A camera cradle on a drone turns on a motor at one side and on a small ball bearing at the other; design the housing for that bearing, a sealed 624 of 4 × 13 × 5 mm. It sits on the outer face of a 1.9 mm sheet arm. The arm has an 11 mm hole on the tilt axis and three 3.4 mm holes round it on a 26 mm circle, reached from the inside. An M4 cap screw, with a head 7 mm across, comes from outside, clamps the inner ring and turns with it. Another screw's head begins 22.5 mm from the axis. The bearing carries 10 N in a hard landing and must not rattle, as that shows in the pictures. 100 a year, outdoors.

The load of 10 N is nothing for this bearing, so fit and alignment decide. I turn the housing from 6061-T6 bar, with the flange's face and the bearing seat in one chucking, so that they run square.

- The seat is 13 mm H7 and 5 mm deep, the bearing's own width. The sheet arm, with its 11 mm hole, shuts the bearing in, so no circlip is needed. That alone would let the bearing rattle: H7 leaves the outer ring up to 0.026 mm of play across, and up to 0.12 mm endways, as an ordinary 624 may be that much narrower than 5 mm. I therefore have the ring bonded into the seat, hard against the shoulder, with bearing retaining compound. Ring and seat are wiped free of grease first, the compound is kept off the seals, and it cures before the housing goes on the arm. A worn bearing is replaced together with its housing.
- An 18 mm boss rises to 8 mm and forms a 3 mm shoulder behind the outer ring. Its 11 mm opening leaves 2 mm round the turning screw head.
- The flange is 34 mm across, which stays 5.5 mm clear of the neighbouring screw, and 5 mm thick. Three M3 threads run through it, so the screws go in from inside the arm and no nuts are needed.

The surface is left bare after tumbling, since an anodic layer would change the seat's size.

The part in build123d (millimetres):

```python
"""Pivot housing. The flange lies on the sheet arm at z = 0, and the arm shuts the bearing in."""

import math
from build123d import *

M3 = 3
EDGE_BREAK = 0.4
PIVOT_BEARING_D = 13
PIVOT_BEARING_W = 5
HOUSING_D, HOUSING_FLANGE, HOUSING_BOSS_D, HOUSING_H, HOUSING_THROAT, HOUSING_PCD = 34, 5, 18, 8, 11, 26
ON_BASE = (Align.CENTER, Align.CENTER, Align.MIN)


def polar(radius, angle):
    return radius * math.cos(math.radians(angle)), radius * math.sin(math.radians(angle))


def bolt_circle(diameter, count=4, start=45):
    return [polar(diameter / 2, start + k * 360 / count) for k in range(count)]


HOUSING_SCREWS = bolt_circle(HOUSING_PCD, 3, 60)

with BuildPart() as housing:
    Cylinder(HOUSING_D / 2, HOUSING_FLANGE, align=ON_BASE)
    Cylinder(HOUSING_BOSS_D / 2, HOUSING_H, align=ON_BASE)
    Hole(HOUSING_THROAT / 2)
    Cylinder(PIVOT_BEARING_D / 2, PIVOT_BEARING_W, align=ON_BASE, mode=Mode.SUBTRACT)  # H7 seat of a 624 bearing, whose outer ring is bonded in
    ends = housing.edges().filter_by(GeomType.CIRCLE).group_by(Axis.Z)
    chamfer(ends[0] + ends[-1].sort_by(SortBy.RADIUS)[-1:], EDGE_BREAK)
    with Locations(HOUSING_SCREWS):
        Hole(M3 / 2)

result = housing.part
```
